Overflow and leaks from a robot's disinfectant tank fall into two outlets in the base lid. Carry them past the electronics and out underneath. One is needed at each outlet: 4,000 a year.

Heights are from the floor. The ABS lid offers a socket 8 mm deep, 20.4 mm in bore at its mouth and 20.1 mm at its stop, which is at 162 mm; the channel above narrows to 16.4 mm at the stop. Straight below it lie a 22 mm hole in the shell at 145 to 148 mm and a 21 mm hole in the 3 mm steel bottom plate, whose underside is at 22 mm. Go no lower than 17 mm, where other parts end. Liquid runs by gravity only, and must not creep back along the steel.

The run is straight and plumb, so a cut length of stock pipe does the job without a mould. PVC stands up to water-based disinfectant and can be glued into the ABS socket.

Pipe of 20 × 1.5 mm fits the socket and leaves 0.5 mm all round in the bottom plate. Its 17 mm bore is a little wider than the channel above, so there is no ledge to hold liquid.

It is sawn to 144 mm, from the stop at 162 down to 18. That puts the open end 4 mm below the steel, where drops fall free, and 1 mm above the lowest level allowed. Both ends are cut square, and either can go up.

The part in build123d (millimetres):

```python
"""Drain pipe. Its lower end lies on z = 0, which is 18 above the floor."""

from build123d import *

DRAIN_D = 20
DRAIN_BORE = 17
DRAIN_SOCKET_Z = 162
DRAIN_END_Z = 18
DRAIN_PIPE_L = DRAIN_SOCKET_Z - DRAIN_END_Z


class Round(BasePartObject):
    """A plain cylinder between two heights."""

    def __init__(self, d, z0, z1, mode=Mode.ADD):
        super().__init__(Solid.make_cylinder(d / 2, abs(z1 - z0), Plane((0, 0, min(z0, z1)))), mode=mode)


class Bore(Round):
    def __init__(self, d, z0, z1):
        super().__init__(d, z0, z1, Mode.SUBTRACT)


with BuildPart() as pipe:
    Round(DRAIN_D, 0, DRAIN_PIPE_L)
    Bore(DRAIN_BORE, 0, DRAIN_PIPE_L)

result = pipe.part
```
